Foot of a floor-mounted industrial robot. Datum: floor level on the vertical main axis; x left, y rearward, mm.

- Floor: M24 bolts on an 800 circle, 27.5°, 37.5° and 52.5° from the x axis in each quarter; two 36 mm locating sleeves, up to 15 high, at 37.5° left-rear and right-front.
- Top: reducer face at z = 208 with a recess 200 x 6 and twelve M16 threads on a 280 circle, from 15°. A 120 mm cable sleeve is pressed into the foot, on the main axis.
- Stop pin, 60 diameter, z = 26 to 370, at (340, −47). It tips 13° along y on a 16 x 100 axle at z = 78, which has play in the pin. A crash pushes it with 118 kN at z = 320. A rubber pad, 60 x 14, lies under the pin, and a 24 mm washer under an M8 screw, on the left, keeps the axle in.
- Calibration gauge, 8 mm, from above at (0, −320), z = 132; earth lug on an M6 screw at (300, 500), z = 28.
- Connector panel 786 x 216, centred at y = 685, z = 106, top leaning 16° rearward; six cables run from it to the sleeve and must stay reachable.
- Overturning 40 kN m in a hard stop; twist 12.3 kN m from the drive, 40 kN m in a crash on the stop pin.
- Floor space 900 x 1,350; IP67; 150 a year.

A hollow foot with bosses, a cable tray and a thick socket suits sand-cast ductile iron, and 150 a year pays for the pattern. It is open below for the core and is machined from above and below, with some holes from the rear and the left, and four square to the slope behind the boss.

The deck is 24 thick. Each floor bolt has a 48 mm post under its seat, and four 20 mm ribs tie the posts' corners to the central boss. The overturning 40 kN m asks less than 20 kN of the worst bolt, and a crash's twist about 40 / (12 x 0.4) = 8 kN sideways of each. The boss is 40 thick, the reducer's screws go in from below, and a 199.9 pilot centres it.

The stop pin stands in a slot 82 x 62, from z = 12 to 122. Tipped 13°, it lies against the rim on one side and the foot on the other, so the axle takes none of the blow. The rim then bears about 118 x 294 / 96 = 360 kN, which is why solid iron surrounds the slot.

Behind the deck, a closed tray holds the cables, with a 680 x 116 opening on top. From there they pass a 150 x 48 opening and run under the deck to the sleeve. Once the foot is bolted down, no hand would reach these last 300 mm through that opening, so the slope between boss and tray has a hand hole, 120 x 80, at (0, 275), midway between two ribs. It is square to the slope, as the arm comes in from the rear over the tray, and the sleeve's edge is 215 from its middle, which hand and wrist reach. Its cover is a separate piece, 164 x 100 x 3 in sheet steel, with four M6 screws 142 x 64 apart on a seat left as cast. It needs no gasket, since the foot stands on its posts and the rest of it is 5 clear of the floor.

The part in CadQuery (millimetres):

```python
"""Base."""

import math
import cadquery as cq

GROUND = cq.Location()
DRAFT, STOCK = 1.2, 3  # of the sand castings
PITCH = {3: 0.5, 4: 0.7, 5: 0.8, 6: 1, 8: 1.25, 10: 1.5, 12: 1.75}
CLEARANCE = {3: 3.4, 4: 4.5, 5: 5.5, 6: 6.6, 8: 9, 10: 11, 12: 13.5, 16: 17.5, 20: 22}
PLAY = 0.1
WAYS = {"+X": ((1, 0, 0), (0, 1, 0)), "+Y": ((0, 1, 0), (-1, 0, 0)),
        "+Z": ((0, 0, 1), (1, 0, 0)), "-Z": ((0, 0, -1), (1, 0, 0))}


def facing(way, x=0, y=0, z=0):
    """A place on a face that looks that way."""
    normal, x_dir = WAYS[way]
    return cq.Location(cq.Plane((x, y, z), x_dir, normal))


def up(at, by):
    return at * cq.Location(cq.Vector(0, 0, by))


def tilted(at, angle):
    return at * cq.Location(cq.Vector(0, 0, 0), cq.Vector(1, 0, 0), angle)


def spun(at, angle):
    return at * cq.Location(cq.Vector(0, 0, 0), cq.Vector(0, 0, 1), angle)


def polar(radius, angle):
    return radius * math.cos(math.radians(angle)), radius * math.sin(math.radians(angle))


def spots(at, points):
    return [at * cq.Location(cq.Vector(*p)) for p in points]


def ring(at, d, count, start=0):
    """Places on a bolt circle."""
    return spots(at, [polar(d / 2, start + 360 * k / count) for k in range(count)])


def corners(a, b):
    return [(a, b), (-a, b), (-a, -b), (a, -b)]


def chamfered(profile):
    """Points (r, z) or (r, z, chamfer) as a plain polygon."""
    points = []
    for before, p, after in zip(profile[-1:] + profile[:-1], profile, profile[1:] + profile[:1]):
        for q in (before, after) if len(p) > 2 else ():
            share = p[2] / math.dist(p[:2], q[:2])
            points.append((p[0] + (q[0] - p[0]) * share, p[1] + (q[1] - p[1]) * share))
        points += [p] * (len(p) == 2)
    return points


def turned(at, profile):
    """A half section (r, z), revolved about z."""
    return cq.Workplane("XZ").polyline(chamfered(profile)).close().revolve(360, (0, 0, 0), (0, 1, 0)).val().moved(at)


def outline(*points):
    """A face from corners (x, y) or (x, y, radius)."""
    if sum(a[0] * b[1] - a[1] * b[0] for a, b in zip(points, points[1:] + points[:1])) < 0:
        points = points[::-1]
    arcs = []
    for before, p, after in zip(points[-1:] + points[:-1], points, points[1:] + points[:1]):
        at = cq.Vector(*p[:2])
        a, b = (cq.Vector(*before[:2]) - at).normalized(), (cq.Vector(*after[:2]) - at).normalized()
        half = math.acos(a.dot(b)) / 2
        r = p[2] if len(p) > 2 else 0
        if r:
            reach = r / math.tan(half)
            arcs.append((at + a * reach, at + (a + b).normalized() * (r / math.sin(half) - r), at + b * reach))
        else:
            arcs.append((at,))
    edges = []
    for arc, following in zip(arcs, arcs[1:] + arcs[:1]):
        if len(arc) == 3:
            edges.append(cq.Edge.makeThreePointArc(*arc))
        edges.append(cq.Edge.makeLine(arc[-1], following[0]))
    return cq.Face.makeFromWires(cq.Wire.assembleEdges(edges))


def disc(d):
    return cq.Face.makeFromWires(cq.Wire.makeCircle(d / 2, cq.Vector(0, 0, 0), cq.Vector(0, 0, 1)))


def oblong(wide, high, r=0, x=0, y=0):
    return outline(*[(x + u, y + v, r) for u, v in corners(wide / 2, high / 2)])


def slot(long, wide):
    return cq.Face.makeFromWires(cq.Workplane("XY").slot2D(long, wide).val())


def prism(at, face, low, high):
    return cq.Solid.extrudeLinear(face, cq.Vector(0, 0, high - low)).moved(up(at, low))


def slab(at, face, high, edge=0, draft=DRAFT):
    """A drafted block on that place, with its top edge rounded."""
    block = cq.Workplane(obj=cq.Solid.extrudeLinear(face, cq.Vector(0, 0, high), taper=draft))
    if edge:
        block = block.faces(">Z").edges().fillet(edge)
    return block.val().moved(at)


def drilled(at, d, depth, tap=0, thread=0):
    """What a drill or tap takes away."""
    r = d / 2
    mouth = [(tap / 2, 1), (tap / 2, -thread), (r, -thread)] if tap else [(r, 1)]
    return turned(at, [(0, 1), *mouth, (r, -depth), (0, -depth - 0.6 * r)])


def plain(places, d, depth):
    return [drilled(at, d, depth) for at in places]


def clear(places, m, depth):
    return plain(places, CLEARANCE[m], depth + 1)


def tapped(places, m, thread):
    pitch = PITCH[m]
    return [drilled(at, round(m - pitch + 0.01, 1), thread + 3 * pitch, m, thread) for at in places]


def bore(at, d, depth, lead=1, over=12):
    """An H7 seat with its lead-in."""
    r = d / 2
    return turned(at, [(0, over), (r + lead, over), (r + lead, 0), (r, -lead), (r, -depth), (0, -depth)])


def spigot(at, d, high, outer, play=PLAY, lead=1, over=12):
    """A pilot and the face round it; at is the pilot's top."""
    r = (d - play) / 2
    return turned(at, [(0, over), (outer / 2, over), (outer / 2, -high), (r, -high), (r, -lead), (r - lead, 0), (0, 0)])


def faced(at, face, over=12):
    return prism(at, face, 0, over)


def together(solids):
    return cq.Workplane("XY").newObject(solids)


SYNC_D = 8
GASKET_WIDE = 8
REBATE = 4
DOWEL_FIT = 0.03


def around(opening, by=0):
    wide, high, r = opening
    return oblong(wide + 2 * by, high + 2 * by, r + by)


def rebate(at, opening):
    return prism(at, around(opening, GASKET_WIDE + 1), -REBATE, 10)


BASE_HALF, BASE_FRONT, BASE_REAR, BASE_HEEL = 399, 425, 715, 655
DECK, TRAY_TOP, TRAY_FRONT, BASE_WALL = 100, 213, 370, 24
BOSS_TOP, BOSS_UNDER = 208, 168
ANCHOR_CIRCLE, ANCHOR_ANGLES, ANCHOR_SEAT = 800, (27.5, 37.5, 52.5), 80  # twelve M24 floor bolts
ANCHORS = [facing("+Z", sx * x, sy * y, ANCHOR_SEAT) for x, y in (polar(ANCHOR_CIRCLE / 2, a) for a in ANCHOR_ANGLES) for sx, sy in corners(1, 1)]
SLEEVE_D = 120  # cable sleeve of axis 1
BASE_BOLTS = ring(facing("-Z", z=BOSS_UNDER), 280, 12, 15)
STOP_X, STOP_Y, STOP_PIVOT, STOP_SOCKET_TOP, STOP_SOCKET_FLOOR, STOP_D = 340, -47, 78, 122, 12, 60
STOP_SLOT, STOP_AXLE = (82, STOP_D + 2), (16, 100)  # the socket is a slot, whose round ends cradle the tipped pin at its rim and at its foot
STOP_SOCKET, STOP_DRAIN = spun(facing("+Z", STOP_X, STOP_Y, STOP_SOCKET_TOP), 90), facing("-Z", STOP_X, STOP_Y + 35)
AXLE_SUNK = 4
KEEPER_X = BASE_HALF - AXLE_SUNK + 0.5
KEEPER_AT = facing("+X", KEEPER_X, STOP_Y, STOP_PIVOT - 16)
KEEPER_SEAT = prism(facing("+Z", KEEPER_X, STOP_Y, DECK), oblong(30, 50, 11, 15), STOP_PIVOT - 30 - DECK, 2)  # a flat for the washer
SYNC_1_Y, LUG_TOP = -320, 132
REAR_SLOPE = math.degrees(math.atan2(BASE_REAR - BASE_HEEL, TRAY_TOP))
REAR_FACE = tilted(cq.Location(cq.Vector(0, (BASE_REAR + BASE_HEEL) / 2, TRAY_TOP / 2)), -REAR_SLOPE) * facing("+Y")
REAR_SCREWS = corners(385, 70) + corners(130, 100)
HATCH = facing("+Z", y=510, z=TRAY_TOP)
HATCH_SCREWS = corners(357, 75) + [(0, 75), (0, -75)]
TRAY_OPENING, REAR_OPENING, CABLE_WAY, TRAY_FLOOR = (680, 116, 15), (736, 168, 20), (150, 48, 15), 24  # openings: wide, high, r
CABLE_WAY_AT, EARTH = facing("+Y", y=382, z=50), facing("+Z", 300, 500, TRAY_FLOOR + 4)  # the earth point is left bare of paint
BASE_CLAMPS = [(110, -355), (-110, -355), (0, 335)]  # threads that hold the bare casting on the machine
HAND_FACE, HAND_HOLE, HAND_SCREWS = tilted(facing("+Z", y=275, z=127), -24.4), (120, 80, 20), corners(71, 32)  # on the slope between boss and tray, to reach the cables under the deck
GUIDE_SLEEVES = [bore(tilted(up(at, -ANCHOR_SEAT), 180), 36, 15) for at in (ANCHORS[4], ANCHORS[6])]  # two sleeves in the foundation locate the foot
BASE_UNDERSIDE = [faced(facing("-Z"), oblong(900, 900)), faced(facing("-Z", z=BOSS_UNDER), disc(316), 6), *GUIDE_SLEEVES]
BASE_PILOT = spigot(facing("+Z", z=BOSS_TOP + 5), 200, 5, 430)
SLEEVE_SEAT = bore(facing("+Z", z=BOSS_TOP + 5), SLEEVE_D, 47)
BASE_TOPSIDE = [*[faced(at, disc(56), 8) for at in ANCHORS],
                prism(STOP_SOCKET, slot(*STOP_SLOT), STOP_SOCKET_FLOOR - STOP_SOCKET_TOP, 12), KEEPER_SEAT]
BASE_LIFTING = tapped([facing("+Z", x, y, DECK + 4) for x, y in BASE_CLAMPS], 12, 40)
BASE_HOLES = [*BASE_LIFTING, *plain([up(at, 5) for at in ANCHORS], 30, ANCHOR_SEAT + 8), *clear(BASE_BOLTS, 16, BOSS_TOP - BOSS_UNDER),
              *tapped(spots(REAR_FACE, REAR_SCREWS), 6, 12), *tapped(spots(HATCH, HATCH_SCREWS), 6, 12),
              *tapped([EARTH], 6, 12), *tapped(spots(HAND_FACE, HAND_SCREWS), 6, 12), *plain([STOP_DRAIN], 6, STOP_SOCKET_FLOOR + 2),
              *plain([facing("+X", BASE_HALF, STOP_Y, STOP_PIVOT)], STOP_AXLE[0] - DOWEL_FIT, AXLE_SUNK + STOP_AXLE[1]),
              *tapped([KEEPER_AT], 8, 16), *plain([facing("+Z", 0, SYNC_1_Y, LUG_TOP)], SYNC_D, 14)]


def bolt_recess(sx, sy):
    end = 355 if sy > 0 else 460
    return outline(*[(sx * x, sy * y, 20) for x, y in ((195, 300), (335, 130), (450, 130), (450, end), (195, end))])


def base_body():
    nose = [(BASE_HALF, TRAY_FRONT + 80, 15), (BASE_HALF, -195, 130), (225, -405, 170)]
    foot = outline(*nose, (0, -BASE_FRONT, 1400), *[(-x, y, r) for x, y, r in nose[::-1]])
    tray = oblong(2 * BASE_HALF, BASE_REAR + 30 - TRAY_FRONT, 18, 0, (BASE_REAR + 30 + TRAY_FRONT) / 2)
    boss = [(0, 60), (335, 60), (332, DECK - 2), (235, 142), (212, 152, 6), (203, 180), (200, BOSS_TOP + STOCK),
            (106, BOSS_TOP + STOCK), (103, BOSS_TOP + 8), (0, BOSS_TOP + 8)]
    base = (
        cq.Workplane(obj=slab(facing("+Z", z=-STOCK), foot, DECK + STOCK, 7))
        .union(slab(facing("+Z", z=-STOCK), tray, TRAY_TOP + STOCK, 7))
        .union(turned(GROUND, boss))
        .union(slab(up(STOP_SOCKET, -62), oblong(150, 100, 24), 62, 5))
        .union(slab(facing("+Z", 0, -335, 60), oblong(110, 70, 14), LUG_TOP - 60, 6))  # lug for the calibration gauge
        .union(slab(facing("+Z", 0, -335, 60), oblong(180, 30, 10), LUG_TOP - 74, 5))  # and its ribs
        .union(slab(up(HAND_FACE, -16), oblong(187, 123, 24), 16, 0, 30))  # seat of the hand hole's cover; its flanks lean so far that the pattern still draws upward
    )
    for signs in corners(1, 1):
        base = base.cut(slab(GROUND, bolt_recess(*signs), 40, 5, 8).mirror("XY").moved(up(GROUND, ANCHOR_SEAT + 43)))
    return base


def base_room():
    inner = BASE_HALF - BASE_WALL
    hollow = outline((inner, 362, 30), (-inner, 362, 30), (-inner, -186, 106), (-213, -381, 146), (213, -381, 146), (inner, -186, 106))
    dome = [(0, 0), (310, 0), (310, 70), (215, 120), (182, 135), (172, BOSS_UNDER - STOCK, 6),
            (SLEEVE_D / 2 - STOCK, BOSS_UNDER - STOCK), (SLEEVE_D / 2 - STOCK, 240), (0, 240)]
    room = cq.Workplane(obj=slab(facing("+Z", z=-10), hollow, DECK - BASE_WALL + 10, 8, 0)).union(turned(GROUND, dome))
    for angle in (40, 140, 220, 320):  # ribs from the boss to the floor bolts
        room = room.cut(prism(spun(GROUND, angle), oblong(260, 20, 0, 305), 15, 200))
    tray = cq.Workplane(obj=slab(facing("+Z", z=TRAY_FLOOR), oblong(2 * inner - 8, 230, 20, 0, 510), TRAY_TOP - 44, 10, 0))
    rear_wide, rear_high, rear_r = REAR_OPENING
    rear = oblong(rear_wide, rear_high * math.cos(math.radians(REAR_SLOPE)), rear_r)
    return (
        room.cut(prism(GROUND, oblong(130, 136, 20, STOP_X, STOP_Y), 0, 120))
        .union(prism(GROUND, oblong(1000, 1400, 0, 0, 150), -10, 5))
        .cut(together([prism(at, disc(48), -100, 40) for at in ANCHORS]))  # a post under each floor bolt
        .cut(together([prism(GROUND, bolt_recess(*signs), ANCHOR_SEAT - 18, 130) for signs in corners(1, 1)]))
        .union(tray.cut(prism(EARTH, disc(20), -10, 0)))
        .union(together([prism(HATCH, around(TRAY_OPENING), -40, 10), rebate(HATCH, TRAY_OPENING)]))
        .union(prism(facing("+Y", z=TRAY_TOP / 2), rear, 590, 760))
        .union(together([prism(REAR_FACE, oblong(900, 400), 0, 150), rebate(REAR_FACE, REAR_OPENING)]))
        .union(prism(CABLE_WAY_AT, around(CABLE_WAY), -82, 58))
        .union(prism(HAND_FACE, around(HAND_HOLE), -60, 10))
        .union(prism(STOP_SOCKET, slot(*[size - 2 * STOCK for size in STOP_SLOT]), STOP_SOCKET_FLOOR + STOCK - STOP_SOCKET_TOP, 18))
    )


result = (
    base_body()
    .cut(base_room())
    .cut(together(BASE_UNDERSIDE))
    .cut(together([BASE_PILOT]))
    .cut(together([SLEEVE_SEAT]))
    .cut(together(BASE_TOPSIDE))
    .cut(together(BASE_HOLES))
)
```
